A folded sheet housing drops over a machined axle frame with a little room on each side. That room has to be filled before the side screws are tightened, or they would pull the walls in. Design the filler for one side. Datum: the wheel axle's centre.

- Gap: 0.5 mm nominal; it may fall anywhere from 0.3 to 0.8 mm.
- Frame's side face: 78 mm wide, from 45.5 mm below the axle to 51.5 mm above.
- The housing's top bend begins 48.5 mm above the axle.
- An axle of 25.6 mm diameter already stands out of the frame through the gap.
- Four M6 screws cross the gap 23 mm to each side, 35.5 mm above and 27.5 mm below the axle.
- It goes in from below, after the housing is on.
- 800 a year.

Because the axle is already in place, a closed hole would not pass it. The shim therefore has a 28 mm slot that is open at the top, and it slides up past the 25.6 mm axle until the slot's round end lies 1.2 mm below it.

It is laser cut from 0.5 mm DC01 and blackened. The same outline cut from 0.3 to 0.8 mm sheet covers the spread of the gap, and the fitter picks the one that fills it.

The outline is 78 mm wide like the frame's face and 90 mm high. Its lower edge is flush with the frame, and its top ends 44.5 mm above the axle, 4 mm short of the housing's bend. Four 7 mm holes give the M6 screws 0.5 mm all round, and the clamped stack then holds the shim. The outer corners have a 3 mm radius.

The model, in build123d:

```python
"""Wall shim."""

from build123d import *

COARSE = 7                                  # M6 holes whose place depends on a bend
WHEEL_D = 135
AXLE_Z = WHEEL_D / 2
COLLAR_D = 26
SIDE_SCREWS = [(x, z) for z in (103, 40) for x in (23, -23)]
CARRIER_W = 78
CARRIER_BOTTOM = 22
WALL_SHIM, SHIM_TOP = 0.5, 112              # the housing drops on with this much room a side; shims of 0.3 to 0.8 then fill it


def shim_outline():
    """x runs along the wall and y up from the floor, with the axle's centre at y = AXLE_Z (67.5); it is pushed up between frame and housing, past the axle."""
    with BuildSketch() as outline:
        with Locations((0, CARRIER_BOTTOM)):
            RectangleRounded(CARRIER_W, SHIM_TOP - CARRIER_BOTTOM, 3, align=(Align.CENTER, Align.MIN))
        with Locations((0, SHIM_TOP)):
            SlotCenterToCenter(2 * (SHIM_TOP - AXLE_Z), COLLAR_D + 2, rotation=90, mode=Mode.SUBTRACT)
        with Locations(*SIDE_SCREWS):
            Circle(COARSE / 2, mode=Mode.SUBTRACT)
    return outline.sketch


with BuildPart() as shim:
    extrude(shim_outline(), WALL_SHIM, dir=(0, 0, 1))

result = shim.part
```
